The owner of a mopping robot fills its water tank through a smooth round hole of 11.4 mm in a plastic neck, and this part closes it and is pulled out by fingernail several times a week. The neck's rim lies 3.0 mm below the top of the surrounding lid, which has an opening of 14.2 mm round it and a fingernail recess 1 mm deep beside that, and the container slides into the robot with only 0.3 mm above that lid. A small pump empties the tank of about 0.17 l, so air must get in as the water leaves, yet the water mustn't slosh out while the robot drives. It sees tap water with a little cleaner; 60,000 a year.

The plug has to seal without a thread and come out again with one finger, so it is soft: silicone, pressed in a mould. Its shank is 11.9 mm across in the 11.4 hole. I make it hollow, with a wall of 2 mm and nothing behind it, so the wall gives way inward by the 0.25 mm on each side and is squeezed by 4% in girth (0.5 of 11.9 mm). In silicone with a modulus of about 2 MPa that presses it against the hole with some 0.04 MPa, far more than the 0.0005 MPa of 5 cm of water. A solid plug would be much stiffer and hard to pull. The shank goes 5 mm deep and has a bevelled end that finds the hole.

The head is 13.6 mm wide and 3 mm high. It rests on the neck's rim and ends flush with the lid, so it can't catch as the container slides in, and 0.3 mm is left round it. In the recess the nail digs into the top 1 mm of its soft side.

A hole of 1 mm through the head lets air in as the pump draws. Splashes hardly pass it, but a full tank held upside down will drip; I accept that for a vent without a valve.

The part in CadQuery (millimetres):

```python
"""Fill plug."""

import cadquery as cq

FILLER_D = 11.4
PLUG_HEAD = 13.6

# Its shank is squeezed 4% in girth, and a pinhole lets air in as the pump draws
r = FILLER_D / 2 + 0.25
plug = (
    cq.Workplane("XZ")
    .polyline([
        (0.5, 3),
        (PLUG_HEAD / 2, 3),
        (PLUG_HEAD / 2, 0),
        (r, 0),
        (r, -4),
        (r - 0.7, -5),
        (r - 2, -5),
        (r - 2, 1),
        (0.5, 1),
    ])
    .close()
    .revolve(360, (0, 0, 0), (0, 1, 0))
)

result = plug
```
